Welding current must not pass from a steel workpiece into a robot arm, so this part separates the arm's foot from the metal plate below it. The foot is Ø150 and hollow, with the plate's Ø80 opening beneath. From the foot's centre, four M8 bolts stand on a Ø133 circle at 45°, 135°, 225° and 315°, and two Ø8 dowels on the same circle at 90° and 255°. Each bolt clamps with 8 kN through a Ø21 boss that has a Ø10 hole. Glass epoxy bushes and silicone caps insulate the steel bolts from the foot, and the dowels are glass epoxy themselves. The plate is flat for 95 mm around the centre. Spatter and metal dust settle there. Make 300 a year.

The piece has to insulate and also take the clamping force without creeping. Phenolic laminate does both. The disc is milled from flat sheet and its holes are drilled. A laser would char the edges, and char conducts: on the wall of a dowel hole it would reach from one metal to the other. Under a boss the pressure is 8,000 / 268 = 30 MPa, well within what the laminate bears flatwise.

It is a disc 6 mm thick and Ø156, so it stands 3 mm past the foot all round. Dust then has to bridge 3 + 6 = 9 mm of surface before it joins the two metals.

The middle stays closed, which keeps spatter coming through the Ø80 opening out of the hollow foot. The bolt holes are Ø9. The dowel holes are Ø8.2, because the dowels locate foot and plate directly and the disc only has to let them through.

The model, in CadQuery:

```python
"""Insulating plate."""

import math
import cadquery as cq

FOOT_PCD = 133
FOOT_DOWEL = 8
FOOT_DOWEL_TURNS = (90, 255)
INSULATOR_T = 6
INSULATOR_D = 156
CLEAR = {2: 2.2, 2.5: 2.9, 3: 3.4, 4: 4.5, 5: 5.5, 6: 6.6, 8: 9}


def circle_of(pcd, count, start=0):
    return [(pcd / 2 * math.cos(a), pcd / 2 * math.sin(a)) for a in (math.radians(start + k * 360 / count) for k in range(count))]


def at_turns(pcd, turns):
    return [circle_of(pcd, 1, turn)[0] for turn in turns]


FOOT_BOLTS = circle_of(FOOT_PCD, 4, 45)
FOOT_DOWELS = at_turns(FOOT_PCD, FOOT_DOWEL_TURNS)

result = (
    cq.Workplane("XY")
    .circle(INSULATOR_D / 2)
    .pushPoints(FOOT_BOLTS)
    .circle(CLEAR[8] / 2)
    .pushPoints(FOOT_DOWELS)
    .circle(FOOT_DOWEL / 2 + 0.1)
    .extrude(INSULATOR_T)
)
```
